Lightly loaded panels in the neck and head of a robot each need a few single fixing points on the inside of a plastic wall. Two more points hold the clips of the arms' cables. That makes 12 pieces a year, all alike.

Each piece must:
- be fixed to the inner face of a 4 mm ABS wall, with nothing visible outside;
- take one 2.9 mm tapping screw parallel to that wall, 10 mm from the wall's inner face, through a panel of 3 or 4 mm or a nylon clip of 2.4 mm;
- fit a height of 20 mm, which is all that the neck leaves between a bend and the panel's end;
- let the screw be undone for service.

Other screws in the same panel keep it from turning.

With one screw to hold and only 20 mm of height in the neck, the piece can be short. I take 14 mm of 20 x 20 x 2 mm aluminium angle, sawn off and drilled in a jig. That leaves 6 mm of the height free, so that it stays clear of the bend.

The single 2.3 mm pilot hole is in the middle of one leg, 10 mm from the corner. Because it is central, the piece has no top or bottom and fits a left or a right wall. The plain leg gives 14 x 20 = 280 mm² of bond, ample for a panel that several screws share. Two millimetres of aluminium hold the tapping screw's thread through repeated service. Tumbling takes off the burrs.

The model, in CadQuery:

```python
"""Small cleat."""

import cadquery as cq

METAL = 2
ANGLE, GAUGE = 20, 10  # aluminium angle, and its holes from the corner
PILOT = 2.3
NECK_CLEAT_L = 14

result = (
    cq.Workplane("XY")
    .workplane(offset=-NECK_CLEAT_L / 2)
    .polyline([(0, 0), (ANGLE, 0), (ANGLE, METAL), (METAL, METAL), (METAL, ANGLE), (0, ANGLE)])
    .close()
    .extrude(NECK_CLEAT_L)
)
pilot = cq.Workplane("XZ").center(GAUGE, 0).circle(PILOT / 2).extrude(-METAL)
result = result.cut(pilot)
```
